- Foot of a pipette tip refill pack, which also serves as a rack to pipette from. Heights are from the bench, positions from the centre.
- A sleeve, 128 x 90 mm inside, slides over it from above. Its ledges must land on a rim 82 mm up, with about 0.6 mm of play a side.
- It carries a loose perforated tray, 121 x 83 mm with corners clipped 6.5 mm, whose underside is at 68 mm. The tray's 7.4 mm holes lie on a 9 mm grid, 12 x 8, centred.
- Tips hang through every hole: 6.7 mm across at the tray's underside, 5.3 mm at 45.5 mm, ending at 16 mm.
- A pipette pushes down on any row of eight, across the short way, with 100 N. The tray must not sag in the middle.
- Autoclaved at 121 °C.
- 300,000 a year.

The base has to hold a tray at 68 mm, back its middle, and let a sleeve slide down over it. Polypropylene stands the autoclave, and an injection-moulded tub with 1.2 mm walls and 1.5° of draft draws straight off its core.

The rim is 126.8 x 88.8 mm, which leaves the 0.6 mm a side. Below 66.8 mm the walls are scalloped by upright flutes 1.6 mm deep. They follow the draw, stiffen the foot, and their tops make steps inside that reach about 1.2 mm under the tray's edge with no undercut.

Three crosses rise from the floor on the centre line, 27 mm apart, so each stands midway between four tips. They end level with the steps and halve the tray's short span where they stand. Each tapers at 0.5°, from arms 2 mm thick to 0.8 mm, so the top fits the 1.6 mm web between holes. That top has 14 mm² of area: 7 MPa if one pillar took all 100 N.

The model, in CadQuery:

```python
"""Base."""

from math import cos, radians, tan
import cadquery as cq

grid = 9
wall = 1.2
inside_l = 128
inside_w = 90
skirt_gap = 0.6
base_l, base_w, base_h, base_r, base_draft = inside_l - 2 * skirt_gap, inside_w - 2 * skirt_gap, 82, 5.5, 1.5
band_h, band_step, band_r = 5, 1, 3
slot_pitch, slot_w, slot_h, slot_draft = 37, 2.4, 3.2, 3  # notches in the rim
flute_pitch, flute_w, flute_depth, flute_angle, flute_top = 12.8, 5, 1.6, 50, 66.8
flutes_long, flutes_short, foot_bevel = 9, 6, 1
pillars, pillar_pitch, pillar_w, pillar_t = 3, 3 * grid, 10, 2  # crosses that taper up between the tips and back the tray against a pipette
web_draft = 0.5


def slope(angle):
    return tan(radians(angle))


def tub(inset=0):
    """The outside of the base, or the room that lies so far inside it."""
    band_z, step_z = base_h - band_h + inset, flute_top + inset
    bevel = foot_bevel - inset / 2
    bevel_z = inset + bevel * cos(radians(base_draft))

    def outline(z, step, bevel=0):
        back = inset + step + bevel + (base_h - z) * slope(base_draft)
        r = (base_r if step else band_r) - back
        return (
            cq.Workplane("XY", origin=(0, 0, z))
            .rect(base_l - 2 * (back + r), base_w - 2 * (back + r))
            .offset2D(r)
            .val()
        )

    def flute(z, across, bevel=0):
        back = inset + band_step + bevel + (base_h - z) * slope(base_draft)
        mouth = flute_w / 2 + (inset + bevel + (step_z - z) * slope(base_draft)) * slope(flute_angle / 2)
        flare = flute_depth / slope(flute_angle)
        y = back - across / 2
        return (
            cq.Workplane("XY", origin=(0, 0, z))
            .polyline([
                (-mouth - flare, y - flute_depth),
                (mouth + flare, y - flute_depth),
                (mouth - flare, y + flute_depth),
                (flare - mouth, y + flute_depth),
            ])
            .close()
            .val()
        )

    band = cq.Solid.makeLoft([outline(base_h, 0), outline(band_z, 0)], True)
    lower = cq.Solid.makeLoft(
        [outline(band_z, band_step), outline(bevel_z, band_step), outline(inset, band_step, bevel)], True
    )
    body = cq.Workplane(obj=lower)
    for turn, across, count in ((0, base_w, flutes_long), (90, base_l, flutes_short)):
        groove = cq.Solid.makeLoft(
            [flute(step_z, across), flute(bevel_z, across), flute(inset, across, bevel)], True
        )
        row = cq.Workplane("XY").rarray(flute_pitch, 1, count, 1).eachpoint(lambda loc: groove.moved(loc))
        for angle in (turn, turn + 180):
            body = body.cut(row.rotate((0, 0, 0), (0, 0, 1), angle), clean=False)
    return body.union(cq.Workplane(obj=band), clean=False)


def notches():
    """The three notches of each long rim, run right across the base."""
    low = slot_w / 2 - slot_h * slope(slot_draft)
    bar = (
        cq.Workplane("XZ", origin=(0, 0, base_h))
        .polyline([(-slot_w / 2, 0), (-low, -slot_h), (low, -slot_h), (slot_w / 2, 0)])
        .close()
        .extrude(base_w, both=True)
    )
    return bar.union(bar.translate((-slot_pitch, 0, 0))).union(bar.translate((slot_pitch, 0, 0)))


base = tub().cut(tub(wall), clean=False).cut(notches(), clean=False)

w, t = pillar_w / 2, pillar_t / 2
pillar = (
    cq.Workplane("XY", origin=(0, 0, wall))
    .polyline([
        (w, -t), (w, t), (t, t), (t, w), (-t, w), (-t, t),
        (-w, t), (-w, -t), (-t, -t), (-t, -w), (t, -w), (t, -t),
    ])
    .close()
    .extrude(flute_top, taper=web_draft)  # level with the steps of the flutes
)
for i in range(pillars):
    base = base.union(pillar.translate(((i - (pillars - 1) / 2) * pillar_pitch, 0, 0)), clean=False)

result = base
```
